- Job: pressure body of a clean-room air cylinder. Datum: bore axis and front joint face; distances run rearward.
- Piston: 32 mm bore; its 16 mm hub stops at 39. Behind its guide ring, the last 3 mm before that stop are only 28 mm in diameter.
- Cover: 31.92 mm spigot, 7.5 long, O-ring at 5; four M3 screws on 18 x 36.6 reach in 6.
- Mounting: M5 screws on a 34 square; 9 mm round nuts, 4.2 high, seat at 36.
- Air: R 1/8 fittings on top at 10.5 and 35.5, entering 5.3.
- Switch: on one side, base 22 from the axis, adjustable lengthwise; M3 screw, square nut 5.5 x 1.8.
- Room: 22.7 to the other side, 24 below.
- Load: 1.0 MPa, proof 1.5; 603 N on the rear stop.
- 1,000 a year.

The outside is the same along its whole length, so it is an extruded 6063-T6 profile, 45 mm square, sawn to 43 mm. Boring it blind leaves a 4 mm end wall and needs no rear cover. The bore is anodised for wear.

A ridge on top brings the port face to 27 mm from the axis. The 9 mm deep port drilling then leaves 2 mm over the bore, and a 2.5 mm hole goes through. The drilling is finished flat with an end mill, because the 2.6 mm point of an 8.6 mm drill would break into the bore. The rear hole sits 2 mm behind its port's centre, so that it opens over the piston's narrow end.

The switch rail has a 3.3 mm mouth, and its lips hold the square nut by 1.1 mm a side. The wall under it is 2.7 mm. At the 2 mm port floors the hoop stress is 1.5 × 16 / 2 = 12 MPa at proof pressure.

Counterbores of 9.3 x 7 mm sink the round nuts. A 20 degree lead-in, 3 mm long, eases the seals into the bore. The other side carries a second rail with a 4.6 mm mouth.

The model, in build123d:

```python
"""Tube. z runs forward from the rear face, so the brief's distances from the front joint face are 43 - z; y is up."""

import math
from build123d import *

BORE = 32
BODY, CORNER_CUT, PROFILE_RADIUS = 45, 3, 0.4
RECESS_WIDTH, RECESS_DEPTH = 23, 3
RIDGE_WIDTH, RIDGE_HEIGHT = 14, 4.5
RIDGE_TOP = BODY / 2 + RIDGE_HEIGHT
RAIL_WIDTH, RAIL_TOP, RAIL_MOUTH, RAIL_LIP = 8, 22, 4.6, 1
SWITCH_MOUTH = 3.3  # the rail at +x, whose lips hold the switch's nut by 1.1 a side
SLOT_WIDTH, SLOT_DEPTH, SLOT_RADIUS = 5.8, 2.3, 0.25  # T-slot for an M3 square nut
HOLE_SQUARE, HOLE, COUNTERBORE, COUNTERBORE_DEPTH = 34, 5.5, 9.3, 7  # four mounting holes through tube and cover
M3 = 3
M3_DRILL = 2.5
TUBE_LENGTH = 43
REAR_WALL, LEAD_IN, LEAD_IN_ANGLE = 4, 3, 20
PORTS = (7.5, 32.5)
PIPE = 9.728
PIPE_DRILL = 8.6  # the ports are ISO 7-1 Rp 1/8, in which an R 1/8 taper wedges; the wall is too shallow for an Rc tap
PORT_MOUTH, PORT_THREAD, PORT_DEPTH = 10.4, 7.4, 9
ORIFICE, ORIFICES = 2.5, (5.5, PORTS[1])  # the rear one lies by the rear wall, behind the wear ring
COVER_SCREW_SPAN = (18, 36.6)
COVER_THREAD = 7
COVER_DRILL_DEPTH = 8.5
BELOW = (Align.CENTER, Align.CENTER, Align.MAX)
ABOVE = (Align.CENTER, Align.CENTER, Align.MIN)


def tan(degrees):
    return math.tan(math.radians(degrees))


def flank(mouth):
    """Corners (x, y, radius) up one side of the extrusion, with its recess and its T-slot rail."""
    half, floor, lip = BODY / 2, BODY / 2 - RECESS_DEPTH, RAIL_TOP - RAIL_LIP
    slot = [(lip - SLOT_DEPTH, SLOT_WIDTH / 2), (lip, SLOT_WIDTH / 2), (lip, mouth / 2)]
    outside = [(RAIL_TOP, mouth / 2), (RAIL_TOP, RAIL_WIDTH / 2), (floor, RAIL_WIDTH / 2), (floor, RECESS_WIDTH / 2),
               (half, RECESS_WIDTH / 2 + RECESS_DEPTH), (half, half - CORNER_CUT), (half - CORNER_CUT, half)]
    upper = [(*p, SLOT_RADIUS) for p in slot] + [(*p, PROFILE_RADIUS) for p in outside]
    return [(x, -y, r) for x, y, r in upper[::-1]] + upper


def body_outline():
    """Corners (x, y, radius) of the extrusion that tube and cover share."""
    # its underside is flat
    ridge = [(RIDGE_WIDTH / 2, BODY / 2), (RIDGE_WIDTH / 2, RIDGE_TOP)]
    top = [(*p, PROFILE_RADIUS) for p in ridge + [(-x, y) for x, y in ridge[::-1]]]
    return flank(SWITCH_MOUTH) + top + [(-x, -y, r) for x, y, r in flank(RAIL_MOUTH)]


def rounded_outline(corners):
    """A face from corners (x, y) or (x, y, radius)."""
    with BuildSketch(mode=Mode.PRIVATE) as sketch:
        Polygon(*[c[:2] for c in corners], align=None)
        for radius in sorted({c[2] for c in corners if len(c) > 2}):
            spots = [Vector(c[:2]) for c in corners if c[2:] == (radius,)]
            fillet([v for v in sketch.vertices() if any((Vector(v) - s).length < 1e-6 for s in spots)], radius)
    return sketch.sketch


def half_section(points):
    """The face that is revolved about z, from (diameter, z) points."""
    with BuildSketch(mode=Mode.PRIVATE) as sketch:
        Polygon(*[(d / 2, z) for d, z in points], align=None)
    return Plane.XZ * sketch.sketch.face()


def ridge_face(z):
    """The top of the port ridge, at z along the bore."""
    return Plane(origin=(0, RIDGE_TOP, z), z_dir=(0, 1, 0))


MOUNTING_HOLES = [(i * HOLE_SQUARE / 2, k * HOLE_SQUARE / 2) for i, k in ((-1, -1), (1, -1), (1, 1), (-1, 1))]
COVER_SCREWS = [(i * COVER_SCREW_SPAN[0] / 2, k * COVER_SCREW_SPAN[1] / 2) for i, k in ((-1, -1), (1, -1), (1, 1), (-1, 1))]

mouth = BORE + 2 * LEAD_IN * tan(LEAD_IN_ANGLE)
with BuildPart() as tube:
    extrude(rounded_outline(body_outline()), TUBE_LENGTH, dir=(0, 0, 1))
    revolve(half_section([(0, REAR_WALL), (BORE, REAR_WALL), (BORE, TUBE_LENGTH - LEAD_IN), (mouth, TUBE_LENGTH), (0, TUBE_LENGTH)]),
            Axis.Z, mode=Mode.SUBTRACT)
    with Locations(*MOUNTING_HOLES):
        Cylinder(HOLE / 2, TUBE_LENGTH, align=ABOVE, mode=Mode.SUBTRACT)
        Cylinder(COUNTERBORE / 2, COUNTERBORE_DEPTH, align=ABOVE, mode=Mode.SUBTRACT)
    with Locations(*[(x, y, TUBE_LENGTH) for x, y in COVER_SCREWS]):
        Hole(M3 / 2, COVER_THREAD)
        Hole(M3_DRILL / 2, COVER_DRILL_DEPTH)
    with Locations(*[ridge_face(z) for z in PORTS]):
        Cone(0, PORT_MOUTH / 2, PORT_MOUTH / 2, align=BELOW, mode=Mode.SUBTRACT)
        Cylinder(PIPE / 2, PORT_THREAD, align=BELOW, mode=Mode.SUBTRACT)
        Cylinder(PIPE_DRILL / 2, PORT_DEPTH, align=BELOW, mode=Mode.SUBTRACT)
    with Locations(*[ridge_face(z) for z in ORIFICES]):
        Cylinder(ORIFICE / 2, RIDGE_TOP - BORE / 2 + 1, align=BELOW, mode=Mode.SUBTRACT)

result = tube.part
```
